Current of 40 A enters an electrolyser stack through this plate, from an M6 ring lug centred 26.5 mm left of and 70.5 mm above the stack's centre, and must spread evenly into a metal mesh 67.6 mm square that bears on the plate's middle, wet with pure water and oxygen at anode potential. All from that centre: an insulating sheet 116 mm square lies in front and must overhang the plate; its three rubber nipples, 8 mm in diameter and 1 mm high, locate the plate at (−23, −44), (23, 44) and (−23, 44); the next seal's ridges start on 8.4 mm circles round these points; and eight tubes of 10 mm diameter, at the corners and mid-sides of a 92 mm square, must pass without guiding it. A hand may push the lug with 100 N along the stack, the steel end plate's top edge is at 59 mm, and 1,000 plates are needed a year at low tooling cost.

Anode potential in pure water rules out copper and steel, so the plate is titanium grade 2. Its oxide insulates, so the face under the mesh gets 1 µm of platinum through a mask. The lug's seat needs it too, as all 40 A cross there: the mask also opens a 14 mm circle round the lug hole, and the lug is bolted to that same face.

Plate and tab are one flat laser-cut piece: no joint to corrode, and no die to pay for. The push sets the thickness. The tab is 20 mm wide and leaves the plate 13 mm below the lug, so 1.5 mm sheet sees 1,300 / 7.5 = 173 MPa against a yield of 275. Sheet of 1 mm would see 390 and bend. Beside the 6.4 mm lug hole 20.4 mm² remain, or 2 A/mm². The tab's root has 1 mm radii.

The body is 115 mm square, 0.5 mm inside the insulating sheet except at the tab. Port holes of 8 mm fit the nipples and stay inside the seal's ridges. Bolt holes of 11.5 mm leave the tubes 0.75 mm a side, so the nipples alone locate the plate.

The model, in FreeCAD:

```python
"""Positive terminal plate."""

import FreeCAD as App
import Part
from FreeCAD import Vector

BOLT_PITCH = 46
SLEEVE_HOLE, ENTRY_HOLE = 10.5, 11.5  # in layers that the sleeves locate; in pieces that the sleeves run into
PORT_X, PORT_Y = BOLT_PITCH / 2, 44
CORNERS = [(i * BOLT_PITCH, j * BOLT_PITCH) for i, j in ((1, 1), (-1, 1), (-1, -1), (1, -1))]
SIDES = [(i * BOLT_PITCH, j * BOLT_PITCH) for i, j in ((0, 1), (-1, 0), (0, -1), (1, 0))]
BOLTS = CORNERS + SIDES
PORTS = [(i * PORT_X, j * PORT_Y) for i, j in ((-1, -1), (1, 1), (-1, 1))]
TERMINAL, TERMINAL_R, TERMINAL_T = 115, 13, 1.5
TAB_X, TAB_W, TAB_TOP, TAB_R, TAB_ROOT_R = 26.5, 20, 75.5, 3, 1
LUG_HOLE, LUG_Y = 6.4, 70.5  # takes an M6 stud and a ring lug
NIPPLE_D = 8


def drill(shape, points, diameter, thickness):
    """Cut a through hole at each point."""
    return shape.cut([Part.makeCylinder(diameter / 2, thickness + 2, Vector(x, y, -1)) for x, y in points])


def fillet_corners(shape, points, radius, thickness):
    """Round the upright edges that stand at the points."""
    middles = [Vector(x, y, thickness / 2) for x, y in points]
    edges = [e for e in shape.Edges if any(e.CenterOfMass.distanceToPoint(m) < 0.01 for m in middles)]
    return shape.makeFillet(radius, edges)


def make_layer(side, radius, thickness, bolt_hole=SLEEVE_HOLE):
    """A rounded square with the bolt holes."""
    half = side / 2
    layer = Part.makeBox(side, side, thickness, Vector(-half, -half, 0))
    layer = fillet_corners(layer, [(x, y) for x in (-half, half) for y in (-half, half)], radius, thickness)
    return drill(layer, BOLTS, bolt_hole, thickness)


def make_terminal_plate(tab_x, bolt_hole):
    root_y = TERMINAL / 2
    left, right = tab_x - TAB_W / 2, tab_x + TAB_W / 2
    plate = make_layer(TERMINAL, TERMINAL_R, TERMINAL_T, bolt_hole)
    tab = Part.makeBox(TAB_W, TAB_TOP - root_y, TERMINAL_T, Vector(left, root_y, 0))
    plate = plate.fuse(tab).removeSplitter()
    plate = fillet_corners(plate, [(left, TAB_TOP), (right, TAB_TOP)], TAB_R, TERMINAL_T)
    plate = fillet_corners(plate, [(left, root_y), (right, root_y)], TAB_ROOT_R, TERMINAL_T)
    return drill(plate, [(tab_x, LUG_Y)], LUG_HOLE, TERMINAL_T)


plate = make_terminal_plate(-TAB_X, ENTRY_HOLE)
result = drill(plate, PORTS, NIPPLE_D, TERMINAL_T)
Part.show(result)
```
